Closes the rear of an air cylinder and stops the returning piston. It must come out again for seal changes. Distances run rearward from its inner face.

- Body: 41 mm bore, opening to 42 mm by a cone between 4.3 and 5.2 mm; it ends at 11.15 mm, and nothing may stand beyond.
- Circlip DIN 472 42 x 1.75: holds the plate at 5.5 mm. Its lugs reach in to 32 mm across and need room for pliers.
- Seal: O-ring 38 x 1.5.
- Air hole: 3 mm, in the bore wall, its far edge at 1.65 mm; must stay open.
- Bumper: foot 33.8 mm, 33 mm above, 3 mm high, to stand 1 mm proud.
- Rod end: a nut 19.6 mm over corners reaches 4.15 mm in, and its stud 5.15 mm. Both go up to 1 mm further as the bumper yields.
- Proof pressure 1.5 MPa; 3,000 a year.

Proof pressure on 41 mm pushes the plate out with 1,980 N, a modest load for 6061-T6. It is turned from bar in two chuckings.

The rod's stud sets the shape. It needs a pocket 6.5 mm deep, but the circlip holds the plate at 5.5 mm. So a boss, 27 mm across and 5 mm high, stands through the circlip and leaves a 4 mm floor. It clears the lugs by 2.5 mm and ends 0.65 mm inside the body. Its root is rounded R0.8.

The pocket is 21 mm across, 0.7 mm clear of the nut's corners. Round it a dovetail 2 mm deep grips the bumper.

On the rim, a step of 38 mm across and 1 mm long keeps air flowing from the hole. The O-ring groove starts at 2 mm, beyond the hole, so the ring never crosses its edge. The 41.9 mm collar fits between the body's cone and the circlip.

The part in CadQuery (millimetres):

```python
"""Rear plate."""

import cadquery as cq

EDGE = 0.3  # broken edges
SEAL_RAMP = 0.9  # length of the collar's cone, the same as the body's
SEAT_PLAY = 0.1  # between plate and body, on the diameter
GLAND_DEPTH = 1.2
GLAND_W = 2.1
REAR_SEAT_D = 41
CLIP_BORE = 42
PLATE_T, PLATE_COLLAR_L, PLATE_BOSS_D, PLATE_BOSS_H, PLATE_ROOT_R = 5.5, 1.2, 27, 5, 0.8
PLATE_POCKET_D, PLATE_POCKET_DEPTH = 21, 6.5  # room for the piston nut
PLATE_STEP_D, PLATE_STEP_L = 38, 1  # keeps the rear airway open
PLATE_GLAND_Z = 2
PLATE_D, PLATE_COLLAR_D = REAR_SEAT_D - SEAT_PLAY, CLIP_BORE - SEAT_PLAY
PLATE_L = PLATE_T + PLATE_BOSS_H
PLATE_COLLAR_Z = PLATE_T - PLATE_COLLAR_L
PLATE_RIM = [(PLATE_STEP_D, 0), (PLATE_STEP_D, PLATE_STEP_L), (PLATE_D - 2 * EDGE, PLATE_STEP_L),
             (PLATE_D, PLATE_STEP_L + EDGE), (PLATE_D, PLATE_COLLAR_Z), (PLATE_COLLAR_D, PLATE_COLLAR_Z + SEAL_RAMP)]
BUMPER_D = 33
BUMPER_FOOT_D = 33.8
BUMPER_SUNK = 2


def half_section(*corners):
    """A turned outline from (diameter, z) corners, to be revolved about z."""
    return cq.Workplane("XZ").polyline([(d / 2, z) for d, z in corners]).close()


def band(inner_d, outer_d, z, width):
    """The section of a plain ring or groove."""
    return half_section((inner_d, z), (outer_d, z), (outer_d, z + width), (inner_d, z + width))


outline = half_section(
    (0, PLATE_POCKET_DEPTH), (PLATE_POCKET_D, PLATE_POCKET_DEPTH), (PLATE_POCKET_D, BUMPER_SUNK),
    (BUMPER_FOOT_D, BUMPER_SUNK), (BUMPER_D, EDGE), (BUMPER_D + 2 * EDGE, 0),
    *PLATE_RIM, (PLATE_COLLAR_D, PLATE_T),
    (PLATE_BOSS_D, PLATE_T), (PLATE_BOSS_D, PLATE_L - EDGE), (PLATE_BOSS_D - 2 * EDGE, PLATE_L), (0, PLATE_L))
gland = band(REAR_SEAT_D - 2 * GLAND_DEPTH, REAR_SEAT_D, PLATE_GLAND_Z, GLAND_W)

plate = (
    outline.revolve(360, (0, 0, 0), (0, 1, 0))
    .cut(gland.revolve(360, (0, 0, 0), (0, 1, 0)))
)
result = (
    plate.edges("%CIRCLE")
    .filter(lambda e: abs(e.Center().z - PLATE_T) < 1e-3 and abs(e.radius() - PLATE_BOSS_D / 2) < 1e-3)
    .fillet(PLATE_ROOT_R)
)
```
